We need the left outer skin of a bench-top laboratory robot, 60 a year. Datum: y back from the deck's front edge, z from the bench, depth inward from the machine's side plane.

It lies on a window pane and a base rail, both at depth 1.5. The rail spans z 48 to 108 and stands on levelling feet at y 100 and 690, with pads 8 mm high. M4 screws hold it at y 61 and 609, z 200 and 470; at z 580, y 175, 325 and 475; and at z 78, y 225, 425 and 655. A cable tray inside takes M4 screws at z 701, y 702.5 and 726.5.

The front pillar ends at y 45. The roof rests at z 878.5, screwed with M4 at depth 14, y 70, 385 and 700. The back cover's inner face is at y 741.5, with M4 at depth 14, z 140, 480 and 835.

Users must see the deck between the uprights, y 77 to 579, z 120 to 550. Mains wiring lies inside, so the panel needs an earth point.

A skin with screws all round can be thin: 1.5 mm 5052 aluminium, laser cut and bent, 696 mm long and 866.5 mm high. Two flanges, 22 mm deep, turn inward at the top and the rear. They stiffen the free edges and carry clinch nuts for roof and back cover, as 1.5 mm sheet is too thin to tap. Each flange stops short of the shared corner, so that the two bends don't meet.

The opening is 502 x 422 mm with 10 mm corners. It runs from upright to upright, and its rim covers only the lowest and the highest 4 mm of the view. Below the base rail the sheet is arched away between two legs.

An earth stud is pressed into the rear flange, on a bare spot inside. The panel is too large to tumble, so the blank's edges are brushed to a 0.2 mm break before bending and powder coating.

The model, in build123d:

```python
"""Left side panel, drawn as the right one and mirrored.

Here x runs from the machine's middle, so the side plane is at x -550; y 0 lies 375 behind the deck's front edge; z is from the bench.
"""

import functools
from dataclasses import dataclass, replace
from build123d import *

UP = (0, 0, 1)
DOWN = (0, 0, -1)
RIGHT = (1, 0, 0)
REAR = (0, 1, 0)
FORE = (0, -1, 0)
SIDES = (-1, 1)
LOW = (Align.CENTER, Align.CENTER, Align.MIN)
CLEAR = {2.5: 2.9, 3: 3.4, 4: 4.5, 5: 5.5, 6: 6.6}
COUNTERBORE = {2.5: 5.2, 3: 6.2, 4: 8.2, 5: 9.5, 6: 11}
CLINCH = {3: (4.2, 6.3, 1.5), 4: (5.4, 7.9, 2)}  # shank, body, height
WIDTH = 1100
HEIGHT = 880
BACK = 368
SHEET, BEND_R = 1.5, 1.5
EDGE_BREAK = 0.2  # the panel is too large to tumble, so its blank is brushed at the bench before bending
SKIN_X = WIDTH / 2 - SHEET
OPENING_TOP = 550
PILLAR_SEAM = -330
LEG_BOTTOM, REAR_LEG = 12, 85
FLANGE = 22  # depth of the top and rear flanges, from the side plane
WINDOW_T = 5
WALL_Y = 264
BAR = 60
BEAM_T = 25
DECK_Z, DECK_T = 120, 12
BASE_TOP = DECK_Z - DECK_T
BASE_Z = BASE_TOP - BAR
FRAME_FRONT = -358
POST_Y = (FRAME_FRONT + BAR / 2, WALL_Y - BAR / 2)
BEAM_Y = (FRAME_FRONT + BEAM_T / 2, 292.5)
BEAM_Z = OPENING_TOP + BAR / 2
CHAIN_TRAY_Y = (313, 366)
CHAIN_TRAY_Z = 712
X_CHAIN_Y = sum(CHAIN_TRAY_Y) / 2
STUD = (4, 10)


@dataclass(frozen=True)
class Screws:
    """Like screws. Each spot is the seat under a head and the way from tip to head; grip is what they pass before their thread."""

    d: float
    length: int
    grip: float
    spots: tuple
    head: str = "Cap"

    @property
    def places(self):
        return [Plane(at, z_dir=way).location for at, way in self.spots]

    def on(self, *frames):
        return replace(self, spots=tuple((point(f, at), heading(f, way)) for f in frames for at, way in self.spots))

    def both_sides(self):
        return replace(self, spots=self.spots + tuple(((-at[0], *at[1:]), (-way[0], *way[1:])) for at, way in self.spots))


def point(frame, at=(0, 0, 0)):
    return tuple(round(v, 4) for v in (frame * Pos(*at)).position)


def heading(frame, way):
    return tuple(round(b - a, 4) for a, b in zip(point(frame), point(frame, way)))


def screws(d, length, grip, way, seats, head="Cap"):
    return Screws(d, length, grip, tuple((seat, way) for seat in seats), head)


CHAIN_TRAY_SCREWS = screws(4, 8, 2 * SHEET - 0.9, RIGHT, [(WIDTH / 2, X_CHAIN_Y + s * 12, CHAIN_TRAY_Z - 11) for s in SIDES], "Button").both_sides()
PANEL_SCREWS = screws(4, 16, SHEET + WINDOW_T, RIGHT, [(WIDTH / 2, y, z) for y, z in [*((y, z) for y in (-314, POST_Y[1]) for z in (200, 470)), *((y, BEAM_Z) for y in (-200, -50, 100))]], "Button").both_sides()
SKIRT_SCREWS = screws(4, 10, SHEET, RIGHT, [(WIDTH / 2, y, BASE_Z + BAR / 2) for y in (BEAM_Y[0], -150, 50, 280)], "Button").both_sides()
ROOF_SCREWS = screws(4, 8, 2 * SHEET - 0.9, UP, [(WIDTH / 2 - 14, y, HEIGHT) for y in (-305, 10, 325)], "Button").both_sides()
BACK_SCREWS = screws(4, 8, 2 * SHEET - 0.9, REAR, [(WIDTH / 2 - 14, BACK, z) for z in (140, 480, 835)], "Button").both_sides()
PANEL_EARTHS = {s: Plane((s * (WIDTH / 2 - 14), BACK - 2 * SHEET, 250), DOWN, FORE).location for s in SIDES}


def disc(d, z0, z1, places=((0, 0),), mode=Mode.ADD):
    with Locations(*places), Locations((0, 0, min(z0, z1))):
        Cylinder(d / 2, abs(z1 - z0), align=LOW, mode=mode)


def hole(d, z0, z1, places=((0, 0),)):
    disc(d, z0, z1, places, Mode.SUBTRACT)


def clearance(joint, sunk=0):
    hole(CLEAR[joint.d], 0, -joint.grip - 1, joint.places)
    if sunk:
        hole(COUNTERBORE[joint.d], 0, sunk, joint.places)


def clinched(joint, sheet=SHEET):
    """Holes for the clinch nuts that these screws go into."""
    hole(CLINCH[joint.d][0], -joint.grip + sheet, -joint.grip - SHEET, joint.places)


def studded(*places):
    """Holes for flush earth studs."""
    hole(STUD[0], 0, -SHEET, places)


def outline(points, plane, amount, mode=Mode.ADD, rounds=None):
    """A prism on a polygon; rounds gives a radius for corners by their number."""
    with BuildSketch(plane) as sketch:
        Polygon(*(points if area(points) > 0 else points[::-1]), align=None)
        for k, radius in (rounds or {}).items():
            fillet(sketch.vertices().sort_by_distance((*points[k], 0))[0], radius)
    extrude(sketch.sketch, amount, mode=mode)


def area(points):
    return sum(a[0] * b[1] - a[1] * b[0] for a, b in zip(points, [*points[1:], points[0]]))


def window(us, vs, radius, plane, amount, mode=Mode.SUBTRACT):
    outline([(us[0], vs[0]), (us[1], vs[0]), (us[1], vs[1]), (us[0], vs[1])], plane, amount, mode, dict.fromkeys(range(4), radius))


def folded(points, plane, amount, sheet=SHEET, radius=None):
    """Bent sheet: its section has one face on the points and the metal to their left."""
    at = [Vector(*p) for p in points]
    left = [Vector(a.Y - b.Y, b.X - a.X).normalized() for a, b in zip(at, at[1:])]
    mitres = [left[0], *((a + b) / (1 + a.dot(b)) for a, b in zip(left, left[1:])), left[-1]]
    other = [tuple(p + m * sheet)[:2] for p, m in zip(at, mitres)]
    rounds, inner = {}, radius or BEND_R * sheet / SHEET
    for k, (a, b) in enumerate(zip(left, left[1:]), 1):
        rounds[k], rounds[2 * len(at) - 1 - k] = (inner + sheet, inner) if a.cross(b).Z > 0 else (inner, inner + sheet)
    outline([*points, *other[::-1]], plane, amount, rounds=rounds)


def break_edges(sheet, size):
    """Chamfers the cut edges on both faces of a sheet, over its bends too. Round holes are left, as screws, clinch nuts and the earth stud cover them."""
    if not size:
        return
    beside = {}
    for face in sheet.faces():
        for edge in face.edges():
            beside.setdefault(edge, []).append(face)
    skin, cut = list(sheet.faces().sort_by(SortBy.AREA)[-2:]), []
    for face in skin:
        for edge in (e for e in face.edges() if not e.is_closed):
            other = next(f for f in beside[edge] if f != face)
            if other.normal_at(edge @ 0.5).dot(face.normal_at(edge @ 0.5)) < 0.99:
                cut.append(edge)
            elif other not in skin:
                skin.append(other)
    chamfer(cut, size)


def plan(z):
    """Sketch in x and y, rising from z."""
    return Plane.XY.offset(z)


def front_view(y):
    """Sketch in x and z, growing from y toward the front."""
    return Plane.XZ.offset(-y)


def side_view(x):
    """Sketch in y and z, growing from x to the right."""
    return Plane.YZ.offset(x)


BEND_ZONE = BEND_R + SHEET
ROOF_UNDER = HEIGHT - SHEET


@functools.cache
def side_panel(edge):
    x, first, rear = WIDTH / 2, PILLAR_SEAM + 0.5, BACK - SHEET
    last, top = rear - BEND_ZONE - SHEET, ROOF_UNDER - BEND_ZONE - SHEET
    with BuildPart() as panel:
        folded([(x, LEG_BOTTOM), (x, ROOF_UNDER), (x - FLANGE, ROOF_UNDER)], front_view(last), last - first)
        folded([(x, first), (x, rear), (x - FLANGE, rear)], plan(LEG_BOTTOM), top - LEG_BOTTOM)
        window((POST_Y[0] + BAR / 2, POST_Y[1] - BAR / 2), (DECK_Z + 4, OPENING_TOP - 4), 10, side_view(SKIN_X), SHEET)
        window((POST_Y[0] + BAR, BACK - REAR_LEG), (0, BASE_Z), 10, side_view(SKIN_X), SHEET)
        clearance(PANEL_SCREWS)
        clearance(SKIRT_SCREWS)
        clearance(CHAIN_TRAY_SCREWS)
        clinched(ROOF_SCREWS)
        clinched(BACK_SCREWS)
        studded(PANEL_EARTHS[1])
        break_edges(panel, edge)
    return panel.part


edge = EDGE_BREAK
part = side_panel(edge)

with BuildPart() as twin:
    add(part.mirror(Plane.YZ))

result = twin.part
```
